Beside a vertical axis, a drag chain 48 mm wide and 38 mm high rolls up and down, and needs a guide for the run next to the column. Heights count from the column's underside, depths from its back face. The column's left side has M4 threads 44 mm forward, at heights 197, 462, 727, 992 and 1,257 mm. The chain's middle is 12 mm forward; its fixed end takes two M4 fasteners 18 mm apart at 116 mm, and its bend begins at about 1,210 mm when the lift is fully raised. A carriage passes 73 mm forward of the back face. The chain moves at no more than 160 mm/s. Build 200 a year.

The chain needs a smooth channel that is long but lightly loaded, which is a job for bent sheet: 1.5 mm stainless steel 304, laser-cut, with two bends.

The web is 76 mm wide and lies flat on the column's side. It is wider than the chain so that the five screws sit beside the chain, with about 4 mm between a screw's head and the links. A 19 mm flange in front and a 29 mm flange behind stiffen the sheet; the rear one, 2.5 mm from the chain, also guides it. The front one stays 13 mm clear of the carriage.

At 1,225 mm long, the tray runs from below the chain's fixed end to about 100 mm past the start of the highest bend. Two 4 mm holes take pressed-in studs for the fixed end, so nothing projects against the column. The rear flange has a small slot near the top.

The model, in FreeCAD:

```python
"""Column tray.

x = 0 is the column's left side. y = 0 is the front flange's outer face, 60 mm forward of the column's back face, and y runs backward.
z = 0 is the tray's lower end, 82 mm above the column's underside.
"""

import math
import FreeCAD as App
import Part
from FreeCAD import Vector

BASE_WING_TOP = 89
COLUMN_L = 1295
CAP_T = 12
FOOT_T = 14
COLUMN_Z = BASE_WING_TOP + FOOT_T
CHAIN_STUD_AT = 40
CHAIN_STUDS = 18
TRAY_T = 1.5
TRAY_HOLE = 5
COLUMN_TRAY_Z, COLUMN_TRAY_Y, COLUMN_TRAY_W, COLUMN_TRAY_FRONT, COLUMN_TRAY_REAR = 185, 551, 76, 19, 29
COLUMN_TRAY_L = COLUMN_Z + COLUMN_L + CAP_T - COLUMN_TRAY_Z
COLUMN_TRAY_SCREWS, COLUMN_TRAY_SCREW_Y, TRAY_SLOT = (115, 380, 645, 910, 1175), 567, (12, 17, 11, 5)
COLUMN_CHAIN_Y = 599
COLUMN_CHAIN_FROM = 259
RIGHT = Vector(1, 0, 0)
UP = Vector(0, 0, 1)
SIDES = (-1, 1)


def drilled(part, points, out, d, depth):
    return part.cut([Part.makeCylinder(d / 2, depth, Vector(*p), -out) for p in points])


def folded(front, rear, width, thickness):
    """The section of a bent sheet, with an inside radius of one thickness."""
    t = thickness
    r = 2 * t
    k = math.sqrt(0.5)

    def line(a, b):
        return Part.LineSegment(Vector(*a), Vector(*b)).toShape()

    def arc(a, b, c):
        return Part.Arc(Vector(*a), Vector(*b), Vector(*c)).toShape()

    return Part.Face(Part.Wire([
        line((-front, 0), (-r, 0)),
        arc((-r, 0), (-r + r * k, r - r * k), (0, r)),
        line((0, r), (0, width - r)),
        arc((0, width - r), (-r + r * k, width - r + r * k), (-r, width)),
        line((-r, width), (-rear, width)),
        line((-rear, width), (-rear, width - t)),
        line((-rear, width - t), (-r, width - t)),
        arc((-r, width - t), (-r + t * k, width - r + t * k), (-t, width - r)),
        line((-t, width - r), (-t, r)),
        arc((-t, r), (-r + t * k, r - t * k), (-r, t)),
        line((-r, t), (-front, t)),
        line((-front, t), (-front, 0)),
    ]))


def across(centre):
    return [centre + s * CHAIN_STUDS / 2 for s in SIDES]


STUD_D = 4
COLUMN_TRAY_STUDS = [(y - COLUMN_TRAY_Y, COLUMN_CHAIN_FROM - CHAIN_STUD_AT - COLUMN_TRAY_Z) for y in across(COLUMN_CHAIN_Y)]

out, down, length, width = TRAY_SLOT
p = folded(COLUMN_TRAY_FRONT, COLUMN_TRAY_REAR, COLUMN_TRAY_W, TRAY_T).extrude(UP * COLUMN_TRAY_L)
p = drilled(p, [(0, COLUMN_TRAY_SCREW_Y - COLUMN_TRAY_Y, z) for z in COLUMN_TRAY_SCREWS], RIGHT, TRAY_HOLE, TRAY_T)
p = drilled(p, [(0, y, z) for y, z in COLUMN_TRAY_STUDS], RIGHT, STUD_D, TRAY_T)

centre = Vector(-out, COLUMN_TRAY_W, COLUMN_TRAY_L - down)
half = (length - width) / 2
r = width / 2
lower_left = centre + Vector(-half, 0, -r)
lower_right = centre + Vector(half, 0, -r)
upper_right = centre + Vector(half, 0, r)
upper_left = centre + Vector(-half, 0, r)
slot = Part.Face(Part.Wire([
    Part.LineSegment(lower_left, lower_right).toShape(),
    Part.Arc(lower_right, centre + Vector(length / 2, 0, 0), upper_right).toShape(),
    Part.LineSegment(upper_right, upper_left).toShape(),
    Part.Arc(upper_left, centre - Vector(length / 2, 0, 0), lower_left).toShape(),
]))
p = p.cut(slot.extrude(Vector(0, -TRAY_T, 0)))

result = p
Part.show(result)
```
